- The half of a toy robot's right leg that faces the other leg. It covers the leg's lever and swings with it by ±8.6°.
- Datum: the hip axis at the body's mid-plane; out = to the robot's right, up, back.
- Lever: a 2.5 mm blade whose inner face is 19 out, with two 7.45 mm eyes, 17 and 39 below the hip. It leaves the leg upward, 14 mm wide. Its 7 mm hub reaches in to 11.3 out.
- Guide link: a 5.4 mm hub, 12 behind the hip, pivoting on the body and also reaching in to 11.3.
- Outer half: meets this one on a plane 25.8 out at the hip, 0.05 further per mm down. Its 4.6 mm screw bosses end 25 out behind both eyes, and 26.8 out at 47.6 down, 13.2 forward. Its ribs, 9 and 47 down, end 21.6 out, 0.1 off the lever's blade.
- Foot: its ankle, 69 down, swings inside the leg. The leg's lower end swings in a hollow across the foot, with its floor 80.7 down and flanks at 50°.
- Room: stay beyond 11 out beside the pelvis, 5 out below it, and under the pelvis's arch, which is 14 above the hip and has a 15 mm radius in its inner corner.
- 100,000 a year, handled by children.

The lever does the work, so the shell only has to hold on to it. Two tubes of 7.2 mm pass through the lever's eyes and centre the outer half's bosses. Round their feet, thicker posts end 19 mm out, and the blade lies on them, kept there by the outer half's ribs. The screws that close the leg thus also fix it to the lever.

The hip hub needs only a round hole, since leg and lever turn together. The link's hub does not turn with the leg: 12 mm behind the hip it shifts by 12 x sin 8.6° = 1.8 mm up and down. Its opening is therefore a slot, about 10.5 mm high for a 5.4 mm hub.

It is an ABS moulding with a 1.5 mm wall, parted on the slanting joint. A notch in the top lets the lever out. At the bottom the shell ends in a rounded point over the ankle and is cut away in front and behind, where the foot swings. Knee, ankle disc and panel lines are moulded in.

The model, in CadQuery:

```python
"""Right leg inner.

Origin on the hip axis at the body's mid-plane: x back, y up, z to the robot's left, so out is -z.
Drawn as the left leg's half, with z out, and mirrored at the end.
"""

import math
import cadquery as cq

WALL = 1.5
DRAFT = 1
LEAN = 2  # draft of the sculpted skins at their seams
PLAY = 0.15  # a side, between mouldings that run or are trapped
FAR = 45  # posts and ribs are drawn this long and end in the skin
BOSS_D, CLEAR_D = 4.6, 2.5
WELL_D, WELL_TUBE_D, WELL_FLOOR, SPIGOT = 5, 7.2, 1.5, 1.2
POST_DRAFT, SHUT_OFF = 0.6, 3  # draft of posts, ribs and bores, and of notches in a rim
HIP_Z = 98
ANKLE_Z = 29
LEG = HIP_Z - ANKLE_Z
LINK_Y = 12
LEVER_X = 19  # inner face of the lever
LEG_SEAM = (25.8, -0.05)  # the seam lies at z = a + b y
LEG_ROWS = [(-82, -22, 22, 10.9, 49.6, 3.1), (-69, -22, 22, 10.9, 49.6, 3.1), (-57, -20.7, 20.7, 11.4, 48.6, 3), (-50, -18.4, 18.6, 12, 44.8, 2.8),
            (-44, -16.2, 17, 12.5, 41.4, 2.8), (-38, -16, 16.6, 12.3, 41.2, 2.9), (-33, -16.9, 16.6, 11.9, 41.4, 3), (-22, -17.2, 16.8, 11.6, 40.4, 3),
            (-9, -17.3, 17, 11.6, 38.8, 3), (-2, -16.6, 17, 11.7, 37.8, 2.9), (13, -15.6, 17, 11.8, 36.6, 2.7)]
LEG_END = 13.5, 2.05  # depth and fullness of the dome at the top
KNEE_Y, KNEE_R, KNEE_Z = -28, 7, 9.8
KNEE_SLOT = [(-25, -32.6), (-15.2, -29.9, 0.6), (-15.2, -27, 0.6), (-25, -22)]
KNEE_KNUCKLE, KNUCKLE_HALF_W = (-14.4, -28.4, 4.2), 7.5  # the mock hinge in that slot: x, y, diameter
ANKLE_R, ANKLE_DISC_Z = 10.2, 8.3
CUFF = [(-30, -56.5), (-17.3, -56.5, 4), (0, -95.5, 10.9), (17.3, -56.5, 4), (30, -56.5), (30, -100), (-30, -100)]
SHIN_LINES = [[(-25, -44.6), (25, -43)], [(-25, -55.6), (0, -52.6), (25, -55.6)], [(-25, -35.2), (-5, -35.2)], [(-25, -23.6), (-6, -25)]]
LINE_W, LINE_DEPTH = 0.7, 0.4
SHIN_SCREW = -13.2, -47.6, 26.8
LEG_POSTS, LEG_JOINT, LEVER_EYE = (-17, -39), 25, 7.45
HUB_D = 5.4
HIP_HUB_D = 7  # inside the lever
LEVER_HALF_W = 7


def outline(points, inset=0.0, z=0.0):
    """A closed wire through corners (x, y) or (x, y, radius), moved inward by inset."""
    spots = [cq.Vector(p[0], p[1], z) for p in points]
    turn = math.copysign(1, sum(a.x * b.y - a.y * b.x for a, b in zip(spots, spots[1:] + spots[:1])))
    corners = []
    for k, p in enumerate(points):
        come = (spots[k] - spots[k - 1]).normalized()
        go = (spots[(k + 1) % len(spots)] - spots[k]).normalized()
        left = cq.Vector(-come.y - go.y, come.x + go.x, 0) * (1 / (1 + come.dot(go)))
        at, bend = spots[k] + left * (inset * turn), math.copysign(1, come.cross(go).z)
        if len(p) < 3 or not p[2]:
            corners.append([at])
            continue
        r = max(p[2] - inset * turn * bend, 0.2)
        run, centre = r * math.sqrt(left.dot(left) - 1), at + left * (r * bend)
        corners.append([at - come * run, centre - left.normalized() * (r * bend), at + go * run])
    edges = []
    for here, there in zip(corners, corners[1:] + corners[:1]):
        if len(here) > 1:
            edges.append(cq.Edge.makeThreePointArc(*here))
        edges.append(cq.Edge.makeLine(here[-1], there[0]))
    return cq.Wire.assembleEdges(edges)


def oblong(x0, y0, x1, y1, r=0):
    return [(x0, y0, r), (x1, y0, r), (x1, y1, r), (x0, y1, r)]


def taper(length, draft=DRAFT):
    return abs(length) * math.tan(math.radians(draft))


def prism(points, z0, z1, draft=DRAFT, inset=0.0):
    """The outline at z0, narrowing toward z1 by the draft; a negative draft widens it."""
    wires = [outline(points, inset, z0), outline(points, inset + taper(z1 - z0, draft), z1)]
    return cq.Workplane(obj=cq.Solid.makeLoft(wires, True))


def turned(profile, x=0, y=0):
    """A profile of corners (r, z), revolved about the upright axis at x, y."""
    return cq.Workplane("XZ", origin=(x, y, 0)).polyline(profile).close().revolve(360, (0, 0, 0), (0, 1, 0))


def peg(d, z0, z1, x=0, y=0, draft=POST_DRAFT):
    """A round of diameter d at z0, narrowing toward z1 by the draft."""
    return turned([(0, z0), (d / 2, z0), (d / 2 - taper(z1 - z0, draft), z1), (0, z1)], x, y)


def seam_z(y):
    return LEG_SEAM[0] + LEG_SEAM[1] * y


def beyond(reach=120):
    """All that lies on the far side of the seam from the half shell."""
    return (
        cq.Workplane("YZ", origin=(-reach, 0, 0))
        .polyline([(-reach, seam_z(-reach)), (reach, seam_z(reach)), (reach, reach), (-reach, reach)])
        .close()
        .extrude(2 * reach)
    )


def section(y, x0, x1, high, n, base, keystone):
    """Points on half an outline across the body, from x1 over the crest to x0. n: 2 is an ellipse, 4 nearly square."""
    middle, half, points = (x0 + x1) / 2, (x1 - x0) / 2, []
    lean = min(taper(high, LEAN), 0.5 * half)
    for k in range(41):
        c, s = math.cos(k * math.pi / 40), abs(math.sin(k * math.pi / 40))
        r = (abs(c) ** n + s**n) ** (-1 / n)
        points.append(cq.Vector(middle + (half - lean * s * r) * c * r, y + keystone * high * s * r, base - high * s * r))
    return points


def skinned(sections):
    """A solid under one smooth skin through the sections, with flat ends."""
    skin = cq.Face.makeSplineApprox(sections, tol=0.012, minDeg=3)
    first, left, right, last = sorted(skin.Edges(), key=lambda e: e.Center().y)
    chords = [cq.Edge.makeLine(e.startPoint(), e.endPoint()) for e in (first, last)]
    loops = [[first, chords[0]], [last, chords[1]], [left, chords[0], right, chords[1]]]
    flats = [cq.Face.makeFromWires(cq.Wire.assembleEdges(loop)) for loop in loops]
    return cq.Workplane(obj=cq.Solid.makeSolid(cq.Shell.makeShell([skin, *flats])))


def closed(row, following, depth, power):
    """Rows that close the top end over depth, with a dome of that fullness about the seam's level."""
    rows = []
    for f in (0.12, 0.25, 0.4, 0.55, 0.7, 0.8, 0.87, 0.93, 0.97, 0.99, 1):
        share = depth * (1 - (1 - f**power) ** (1 / power)) / (row[0] - following[0])
        y, x0, x1, crest, n = (a + share * (b - a) for a, b in zip(row, following))
        middle, level = (x0 + x1) / 2, seam_z(y)
        rows.append((y, middle + (x0 - middle) * f, middle + (x1 - middle) * f, level + (crest - level) * f, n))
    return rows


def even(rows, pitch=0.8):
    """Rows at even steps, on curves that pass through the given ones and never overshoot them."""
    steps = [math.hypot(b[0] - a[0], max(abs(v - u) for u, v in zip(a[1:4], b[1:4]))) for a, b in zip(rows, rows[1:])]
    rates = [[(v - u) / h for u, v in zip(a, b)] for a, b, h in zip(rows, rows[1:], steps)]
    slopes = [rates[0], *([2 * p * q / (p + q) if p * q > 0 else 0 for p, q in zip(a, b)] for a, b in zip(rates, rates[1:])), rates[-1]]
    out, count = [], round(sum(steps) / pitch)
    for i in range(count):
        s, k = i * sum(steps) / (count - 1), 0
        while k < len(steps) - 1 and s > steps[k]:
            s, k = s - steps[k], k + 1
        t, h = s / steps[k], steps[k]
        out.append([(1 + 2 * t) * (1 - t) ** 2 * a + t * (1 - t) ** 2 * h * p + t * t * (3 - 2 * t) * b + t * t * (t - 1) * h * q
                    for a, b, p, q in zip(rows[k], rows[k + 1], slopes[k], slopes[k + 1])])
    return out


def leg_hull(wall):
    """The inner half of the smooth leg through rows (y, x0, x1, z0, z1, n), reaching a little past its seam.
    With wall it is the room inside. The lower end stays open."""
    given = [(y, x0, x1, z0, n) for y, x0, x1, z0, _, n in LEG_ROWS]
    rows = []
    for k, r in enumerate(given):
        a, b = given[max(k - 1, 0)], given[min(k + 1, len(given) - 1)]
        x0, x1, crest = (r[i] + way * wall * math.hypot(1, (b[i] - a[i]) / (b[0] - a[0])) for i, way in ((1, 1), (2, -1), (3, 1)))
        rows.append((r[0], x0, x1, crest, r[4]))
    bottom = (rows[0][0] - 0.5 * wall, *rows[0][1:])
    top = (rows[-1][0] - wall, *rows[-1][1:])
    depth, fullness = LEG_END
    rows = [bottom, *rows[1:-1], *reversed(closed(top, rows[-2], max(depth - wall, 1), fullness))]
    y0, y1, past = rows[0][0], rows[-1][0], 0.6 + 0.3 * wall
    return skinned([section(y, x0, x1, seam_z(y) + past - crest, n, seam_z(y) + past, taper(1, LEAN) * (y0 + y1 - 2 * y) / (y1 - y0))
                    for y, x0, x1, crest, n in even(rows)])


def well_tube(x, y, z):
    """The post that carries a screw's head, from the skin up to the boss at z, which its spigot centres."""
    return peg(WELL_TUBE_D, z + SPIGOT, z - FAR, x, y, -POST_DRAFT)


def well(x, y, z):
    """The room in that post: for the boss's tip, the shank, and the head with its driver."""
    seat, mouth = z - WELL_FLOOR, BOSS_D / 2 + 0.1
    return turned([(0, z + SPIGOT + 0.1), (mouth + 0.35, z + SPIGOT + 0.1), (mouth, z + SPIGOT - 0.4), (mouth, z), (CLEAR_D / 2, z), (CLEAR_D / 2, seat),
                   (WELL_D / 2, seat), (WELL_D / 2 + taper(FAR, POST_DRAFT), seat - FAR), (0, seat - FAR)], x, y)


def disc(r, y, top, wall):
    """A knee or ankle cover, with a bevel and a slightly domed face."""
    face = top + wall
    return turned([(0, face + 7 - wall), (r - wall + 0.25, face + 7 - wall), (r - wall, face + 1.7 - 0.5 * wall),
                   (r - 0.6 * wall - 1.8, face + 0.35), (0, face)], 0, y)


def leg_form(wall):
    seam = seam_z(KNEE_Y)
    return (
        leg_hull(wall)
        .union(disc(KNEE_R, KNEE_Y, KNEE_Z, wall))
        .union(disc(ANKLE_R, -LEG, ANKLE_DISC_Z, wall))
        .cut(prism(KNEE_SLOT, seam + 3, seam - 20, -DRAFT, -wall))
    )


def cuff_cut():
    seam = seam_z(CUFF[0][1])
    return prism(CUFF, seam + 3, seam - 30, -SHUT_OFF, 1.1)


def leg_notches():
    """The ways for the hip hub and the link's hub."""
    hole = HUB_D / 2 + 0.3
    return [peg(HIP_HUB_D + 0.4, 16, 5, draft=-DRAFT),
            prism(oblong(LINK_Y - hole - 0.1, -hole - 1.8, LINK_Y + hole - 0.1, hole + 1.8, hole - 0.1), 23, 5, -SHUT_OFF)]


def lever_notch():
    wide = LEVER_HALF_W + 0.1
    return prism(oblong(-wide, 7, wide, 16), LEVER_X - PLAY, 28, -SHUT_OFF)


def leg_screws():
    return [(0, y, LEG_JOINT) for y in LEG_POSTS] + [SHIN_SCREW]


def leg_half():
    half = leg_form(0)

    spared = leg_hull(LINE_DEPTH)
    knee = peg(2 * KNEE_R + 1.5, 0, 60, 0, KNEE_Y, 0)
    for line in SHIN_LINES:
        strip = [(x, y - LINE_W / 2) for x, y in line] + [(x, y + LINE_W / 2) for x, y in line[::-1]]
        half = half.cut(prism(strip, 30.5, 2.5, -POST_DRAFT).cut(spared).cut(knee))

    (x, y, d), seam = KNEE_KNUCKLE, seam_z(KNEE_Y)
    half = half.union(peg(d, seam + 1, seam - KNUCKLE_HALF_W, x, y, DRAFT))
    half = half.cut(leg_form(WALL)).cut(beyond()).cut(cuff_cut())

    # posts end inside the middle of the wall
    core = leg_form(WALL / 2).union(beyond())
    shoulders = [peg(LEVER_EYE + 1.4, LEVER_X, 0, 0, y, -POST_DRAFT) for y in LEG_POSTS]  # the lever lies on these
    for post in [well_tube(*s) for s in leg_screws()] + shoulders:
        half = half.union(post.intersect(core))

    for room in [*(well(*s) for s in leg_screws()), *leg_notches(), lever_notch()]:
        half = half.cut(room)
    return half


result = leg_half().mirror("XY")
```
